On the right side of a walking toy, the top of the leg has to be guided on an arc of 12.4 mm radius, swinging 40° each step. This link does that. It shares its pivot post with half of a jaw that swings at other moments, and it must also keep that jaw half from wandering sideways.

Distances are outward from the body's middle plane. The post is 4.6 mm at its shoulder (12.2 mm) and ends at 17.4 mm under a pin head 5.4 mm wide and 2.6 mm thick. The jaw half's side wall lies between 15.5 and 16.7 mm. It has a fork-shaped opening for the link's hub, 7.9 mm wide round the hub and 7.8 mm wide where it opens to the rear. At the chin it is pegged to the left half, which turns on a post of its own. The leg's outer face is at 17.6 mm, and its 3 mm pin reaches 20.2 mm. The pin loads the link with up to 0.8 N in walking, and 3 N or more if the link is held fast. 300,000 a year.

The hub does two jobs. Inside, it runs on the post with a 4.8 mm bore; outside, it is 7.6 mm wide and is the bearing that the jaw's fork turns on, with 0.3 mm of play.

To hold the jaw half sideways, a keeper 9.4 mm across and 1.1 mm thick stands behind the fork's wall, 0.2 mm from it. It stops the half only inward: outward the arm is 1.1 mm from the wall, and there the pegs at the chin hold the half. The keeper covers only an 80° sector, and the link slides into the fork from the rear.

The arm lies between 17.8 and 19.8 mm, just outside the leg. The pin head would stand in its way, so it sinks into a 5.8 mm recess in the hub. The recess's floor is at 17.2 mm, which leaves 0.2 mm under the head. With another 0.2 mm at the post's shoulder, the end play is 0.4 mm. The eye is 5.6 mm wide with a 3.2 mm bore, so about 1.1 mm of wall remains round it. A shallow groove lightens the arm.

It is moulded in ABS, parted at the arm's inner face, with a step inward to the keeper.

The model, in build123d:

```python
"""Guide link. The right leg's rocker. The pivot pin's head lies in the recess of its hub; its keeper lies behind the wall of the jaw's fork.

The origin is on the post's axis in the body's middle plane, and x runs to the leg's pin. The link is drawn with z outward and mirrored at the end, so that outward is -z in the result."""

import math
from build123d import *

def polar(length, angle, start=(0, 0)):
    return start[0] + length * math.cos(math.radians(angle)), start[1] + length * math.sin(math.radians(angle))


def bearing(a, b):
    return math.degrees(math.atan2(b[1] - a[1], b[0] - a[0]))


def turned(point, angle, origin=(0, 0)):
    return polar(math.hypot(*point), bearing((0, 0), point) + angle, origin)


WALL = 1.2
DRAFT = 1
SEAT_DRAFT = 0.7
PLAY = 0.2  # running fits, on the diameter and at the ends
LEAD_IN = 0.3
PIVOT_HEAD_D = 5.4
PIVOT_RECESS_D = PIVOT_HEAD_D + 2 * PLAY
JAW_POST_D = 4.6
SHOULDER_Z = 12.2
ROCKER = 12.4
STRUT_FACE = 17.6
GUIDE_PIN_D = 3
JAW_RIM = SHOULDER_Z + PLAY
JAW_FACE = 16.7
JAW_RING_H = 0.5
JAW_RING_Z = JAW_FACE + JAW_RING_H
LEVER_EYE_D = 5.6
LEVER_Z = (STRUT_FACE + PLAY, 19.8)
LINK_HUB_D = 7.6
KEEPER_D, KEEPER_ANGLE, KEEPER_SPAN, KEEPER_T = 9.4, 135, 80, 1.1
KEEPER_Z = JAW_FACE - WALL - PLAY


def loop(points, rounds):
    """A closed wire through points in space, each corner rounded over its length."""
    points, count, sides = [Vector(*p) for p in points], len(points), []
    for k in range(count):
        way, first, last = points[(k + 1) % count] - points[k], rounds[k], rounds[(k + 1) % count]
        share = 1 / max(way.length, (first + last) / 0.95)
        sides.append((points[k] + way * first * share, points[k] + way * (1 - last * share)))
    edges = []
    for k in range(count):
        edges += [Edge.make_bezier(sides[k - 1][1], points[k], sides[k][0])] if rounds[k] else []
        edges.append(Edge.make_line(*sides[k]))
    return Wire(edges)


def inset(points, distance):
    """A polygon's points moved inward, so that each side moves by the distance."""
    area = sum(a[0] * b[1] - a[1] * b[0] for a, b in zip(points, points[1:] + points[:1]))
    moved = []
    for before, at, after in zip(points[-1:] + points[:-1], points, points[1:] + points[:1]):
        turn = (bearing(at, after) - bearing(before, at) + 180) % 360 - 180
        moved.append((*polar(math.copysign(1, area) * distance / math.cos(math.radians(turn / 2)), bearing(before, at) + turn / 2 + 90, at), *at[2:]))
    return moved


def outline(points, plane=Plane.XY):
    """A face from points (x, y) or (x, y, length of the rounding)."""
    return plane * Face(loop([p[:2] for p in points], [p[2] if len(p) > 2 else 0 for p in points]))


def slab(points, z0, z1, draft=DRAFT, plane=Plane.XY):
    """An outline drawn from z0 to z1, narrowing by the draft."""
    narrow = inset(points, abs(z1 - z0) * math.tan(math.radians(draft)))
    return Solid.make_loft([outline(p, plane.offset(z)).outer_wire() for p, z in ((points, z0), (narrow, z1))], ruled=True)


def oblong(at, length, width, angle=0, rounding=0):
    return [(*turned((i * length / 2, j * width / 2), angle, at), rounding) for i, j in ((-1, -1), (1, -1), (1, 1), (-1, 1))]


def pillar(at, d, z0, z1, draft=DRAFT):
    """A round feature of diameter d at z0, narrowing toward z1 by the draft."""
    plane, height = Plane((*at, z0), x_dir=(1, 0, 0), z_dir=(0, 0, z1 - z0)), abs(z1 - z0)
    if not draft:
        return Solid.make_cylinder(d / 2, height, plane)
    return Solid.make_cone(d / 2, d / 2 - height * math.tan(math.radians(draft)), height, plane)


def bore(at, d, mouth, end, lead_in=LEAD_IN / 2):
    """A straight hole with a lead-in at its mouth."""
    return pillar(at, d, mouth, end, 0).fuse(pillar(at, d + 2 * lead_in, mouth, mouth + math.copysign(lead_in, end - mouth), 45))


def post_bore():
    """A hub's bore for the jaw's post, with a lead-in."""
    return pillar((0, 0), JAW_POST_D + PLAY, JAW_RIM, LEVER_Z[0], SEAT_DRAFT).fuse(pillar((0, 0), JAW_POST_D + PLAY + LEAD_IN, JAW_RIM, JAW_RIM + LEAD_IN, 30))


def keeper_sector(z0, z1):
    return slab([(0, 0), *(polar(2 * KEEPER_D, KEEPER_ANGLE + side * KEEPER_SPAN / 2) for side in (-1, 1))], z0, z1, 0)


eye = (ROCKER, 0)
with BuildPart() as link:
    with BuildSketch(Plane.XY.offset(LEVER_Z[0])):
        with BuildLine():
            lean = math.degrees(math.acos((LINK_HUB_D - LEVER_EYE_D) / 2 / ROCKER))
            hub = CenterArc((0, 0), LINK_HUB_D / 2, lean, 360 - 2 * lean)
            tip = CenterArc(eye, LEVER_EYE_D / 2, -lean, 2 * lean)
            Line(hub @ 1, tip @ 0)
            Line(tip @ 1, hub @ 0)
        make_face()
    extrude(amount=LEVER_Z[1] - LEVER_Z[0], taper=2 * DRAFT)
    add([pillar((0, 0), LINK_HUB_D, KEEPER_Z, LEVER_Z[0], 0), pillar((0, 0), LINK_HUB_D, KEEPER_Z, JAW_RIM),
         pillar((0, 0), KEEPER_D, KEEPER_Z, KEEPER_Z - KEEPER_T) & keeper_sector(KEEPER_Z - KEEPER_T, KEEPER_Z)])
    groove = oblong((ROCKER / 2 + 0.4, 0), ROCKER / 2.5, LEVER_EYE_D / 2, 0, 1)
    add([slab(groove, LEVER_Z[1], LEVER_Z[0] + WALL), post_bore(), pillar((0, 0), PIVOT_RECESS_D, LEVER_Z[1], JAW_RING_Z, SEAT_DRAFT), bore(eye, GUIDE_PIN_D + PLAY, *LEVER_Z)], mode=Mode.SUBTRACT)
    mirror(about=Plane.XY, mode=Mode.REPLACE)

result = link.part
```
